The upper tool turret of a punch press hangs from the frame's upper jaw and turns by hand on this part, with no more than 0.02 mm of play. Measured down from the jaw's face, the turret's 40 mm bore runs from 0.2 to 95 mm, and a bronze thrust washer, 54 mm across, fills the next 3 mm. Above that face the frame has a 40 mm bore, 67 mm deep; an M16 bolt comes through its floor from above and reaches 24 mm in. The turret weighs about 40 kg, and stripping a sheet pushes it up with 12 kN at 133 mm from the axis. Sheets pass at least 128 mm below the jaw's face. 200 are needed each year.

Stripping, not weight, sizes this stud: 12,000 × 133 = 1.6 million N mm. On a 40 mm section (6,283 mm³) that is 254 MPa. I use 42CrMo4, bought quenched and tempered, then turned and ground.

The journal is 39.98 mm and keeps that size right into the frame, because bending peaks near the jaw's face. It is 165 mm long: 67 in the frame, 95 for turret and play, 3 for the washer. The bolt draws it against the bore's floor, so the turret keeps its 0.2 mm of end play without adjustment.

The M16 hole is 36 mm deep. It ends 31 mm above the jaw's face, clear of the most loaded section.

A head 56 mm across and 10 mm thick carries the thrust washer and ends at least 20 mm above the sheet. A relief 4 mm wide under the head lets the grinding wheel run out, so the washer lies flat.

CAD program (FreeCAD, mm):

```python
"""Upper stud. The origin lies on the head's bearing face, 98 below the jaw's face, and Z points up.

UPPER_SEAT_Z (floor of the frame's bore) and UPPER_Z0 (underside of the turret's disc) are heights above the ground.
"""

import math

import FreeCAD as App
import Part
from FreeCAD import Vector

CLOSE = 0.02  # play of the guides that line up punch and die, off the shaft, which is ground to suit its bore
UNDERCUT_W, UNDERCUT, ROOT_R = 4, 0.6, 1  # wheel relief at a ground shoulder: width, depth, and twice the radius of its corners
STUD_PAD_D = 56
UPPER_SEAT_Z = 1012
UPPER_Z0 = 862
HUB_UNDER = 12
STUD_BOLT = (16, 36)
STUD_D = 40
STUD_HEAD_T = 10
THRUST_T = 3
Z = Vector(0, 0, 1)


def half_section(*points):
    """The outline (r, z) of a piece that is turned about Z; a third number rounds that corner."""
    corners = [Vector(point[0], 0, point[1]) for point in points]
    edges = []
    last = corners[0]
    for i in range(1, len(points)):
        corner = corners[i]
        if len(points[i]) == 2:
            edges.append(Part.makeLine(last, corner))
            last = corner
            continue
        radius = points[i][2]
        back = (corners[i - 1] - corner).normalize()
        ahead = (corners[(i + 1) % len(corners)] - corner).normalize()
        half = back.getAngle(ahead) / 2
        inward = (back + ahead).normalize()
        start = corner + back * (radius / math.tan(half))
        middle = corner + inward * (radius / math.sin(half) - radius)
        end = corner + ahead * (radius / math.tan(half))
        edges.append(Part.makeLine(last, start))
        edges.append(Part.Arc(start, middle, end).toShape())
        last = end
    edges.append(Part.makeLine(last, corners[0]))
    return Part.Face(Part.Wire(edges))


def undercut(r, shoulder, way):
    """The relief (r, z) from a shoulder to the ground seat of radius r that lies that way."""
    return [(r - UNDERCUT, shoulder, ROOT_R / 2), (r - UNDERCUT, shoulder + way * (UNDERCUT_W - 1), ROOT_R / 2), (r, shoulder + way * UNDERCUT_W)]


def drill(shape, at, along, d, depth):
    return shape.cut(Part.makeCylinder(d / 2, depth, at, along))


UPPER_HUB_Z = UPPER_Z0 - HUB_UNDER
STUD_TOP = UPPER_SEAT_Z - UPPER_HUB_Z + THRUST_T

journal, head = (STUD_D - CLOSE) / 2, STUD_PAD_D / 2
stud = half_section((0, -STUD_HEAD_T), (head - 1, -STUD_HEAD_T), (head, 1 - STUD_HEAD_T), (head, 0), *undercut(journal, 0, 1),
                    (journal, STUD_TOP - 1), (journal - 1, STUD_TOP), (0, STUD_TOP)).revolve(Vector(0, 0, 0), Z, 360)
stud = drill(stud, Vector(0, 0, STUD_TOP), -Z, *STUD_BOLT)

result = stud
Part.show(result)
```
